A hollow drive shaft runs through a robot's forearm, with a second shaft turning inside it. Design the end piece that carries bearings and a gear. Zero is the outer face of the outer bearing; plus points outward.

- Tube: 60 × 2 mm, ending at −150, to be welded on
- Two 6910 bearings (50 × 72 × 12) at −127 to −115 and −12 to 0, with a spacer tube between their inner rings
- Lip seal for 55 mm at −142 to −134
- Gear: 45 mm bore, 0 to 32, with a key of 8 × 7 × 18, pressed on
- Inside: a 28 mm shaft that thins to 20 mm, its 6202 bearing (15 × 35 × 11) flush with the end at 32, and a 20 × 32 × 7 seal inboard of that
- 52 N m, 2,300 rpm
- One at each end, 1,000 a year

Everything steps down towards the gear, so each part slides on from outside: 60 mm at the weld, 55 for the seal, 50.01 for the bearings and 45.04 for the gear. The shoulder at −127 locates the bearings. A 15 mm spigot centres the tube for welding, which is why the steel is S355 and not a hardening grade. The torque asks little: the tube sees 5 MPa. Seats and seal land are ground after welding, so that they run true.

The seal land is hard-chromed. At 2,300 rpm it passes the lip at 6.6 m/s, where a shaft seal wants about 55 HRC, and S355 is far below even 45, so on bare steel the lip would wear a groove and leak. After welding, the land is ground to 54.8 mm, plated with the rest masked, and ground back to 55, which leaves a layer of 0.1 mm at some 65 HRC.

The bore is 30 mm, 1 mm clear of the inner shaft, then 32 for its seal and 34.99 for its bearing. A pressed gear would squeeze that bearing's seat, so the outside over it is relieved to 44.2 mm.

The tight place is the keyseat. Where it lies over the inner seal, only 2.5 mm of wall remain.

The model, in CadQuery:

```python
"""Pitch stub."""

import cadquery as cq

LEAD_IN = 0.5
SLIP = 0.05
SNUG = 0.01
PRESS = 0.04
KEY = {15: (5, 5, 3), 24: (8, 7, 4), 25: (8, 7, 4), 35: (10, 8, 5), 45: (8, 7, 4)}  # DIN 6885 by shaft: width, height, depth in the shaft; the hollow 45 takes a small key
BEARING = {"61824": (120, 150, 16), "6020": (100, 150, 24), "32014": (70, 110, 25), "32010": (50, 80, 20), "6910": (50, 72, 12),
           "6815": (75, 95, 10), "6006": (30, 55, 13), "6005": (25, 47, 12), "6202": (15, 35, 11), "6902": (15, 28, 7)}
SEAL = {"Pipe": (90, 110, 12), "Elbow": (70, 100, 10), "Link": (60, 80, 7), "Sleeve": (55, 75, 8), "Stub": (20, 32, 7), "Head": (75, 90, 8)}  # DIN 3760
SLEEVE_L = 127
PITCH_TUBE = (60, 2)
STUB_D, STUB_L, STUB_BORE, STUB_COLLAR, STUB_SPIGOT = 45, 32, 30, 23, 15

SPIN_SEAT = STUB_L - BEARING["6202"][2]
STUB_SEAL_SEAT = SPIN_SEAT - 3
LARGE_KEY = (1, 19)


def tube_bore(tube):
    return tube[0] - 2 * tube[1]


# Sizes are finished ones: the 55 mm seal land includes 0.1 mm of hard chrome, plated and ground after welding
collar, (_, seal_seat, seal_width) = -SLEEVE_L - STUB_COLLAR, SEAL["Stub"]
bottom = collar - STUB_SPIGOT
spigot_r = (tube_bore(PITCH_TUBE) - SLIP) / 2
collar_r = PITCH_TUBE[0] / 2
land_r = SEAL["Sleeve"][0] / 2
sleeve_r = (50 + SNUG) / 2
gear_r = (STUB_D + PRESS) / 2
relief_r = (STUB_D - 0.8) / 2  # relieved over the spin bearing, so that the gear's fit doesn't close its seat
bore_r = STUB_BORE / 2
seal_r = seal_seat / 2
bearing_r = (BEARING["6202"][1] - SNUG) / 2

profile = [
    # outside, upwards
    (spigot_r - LEAD_IN, bottom),
    (spigot_r, bottom + LEAD_IN),
    (spigot_r, collar),
    (collar_r - LEAD_IN, collar),
    (collar_r, collar + LEAD_IN),
    (collar_r, collar + 6 - LEAD_IN),
    (collar_r - LEAD_IN, collar + 6),
    (land_r, collar + 6),
    (land_r, -SLEEVE_L - LEAD_IN),
    (land_r - LEAD_IN, -SLEEVE_L),
    (sleeve_r, -SLEEVE_L),
    (sleeve_r, -LEAD_IN),
    (sleeve_r - LEAD_IN, 0),
    (gear_r, 0),
    (gear_r, SPIN_SEAT - 1),
    (relief_r, SPIN_SEAT - 1),
    (relief_r, STUB_L - LEAD_IN),
    (relief_r - LEAD_IN, STUB_L),
    # inside, downwards
    (bearing_r + LEAD_IN, STUB_L),
    (bearing_r, STUB_L - LEAD_IN),
    (bearing_r, SPIN_SEAT),
    (seal_r + LEAD_IN, SPIN_SEAT),
    (seal_r, SPIN_SEAT - LEAD_IN),
    (seal_r, STUB_SEAL_SEAT - seal_width),
    (bore_r, STUB_SEAL_SEAT - seal_width),
    (bore_r, bottom + LEAD_IN),
    (bore_r + LEAD_IN, bottom),
]
body = cq.Workplane("XZ").polyline(profile).close().revolve(360, (0, 0), (0, 1))

# Round-ended key seat on the +X side
key_width, key_height, key_sunk = KEY[STUB_D]
key_start, key_end = LARGE_KEY
key_seat = (
    cq.Workplane("YZ")
    .workplane(offset=STUB_D / 2 - key_sunk)
    .center(0, (key_start + key_end) / 2)
    .slot2D(key_end - key_start, key_width, 90)
    .extrude(key_height)
)

result = body.cut(key_seat)
```
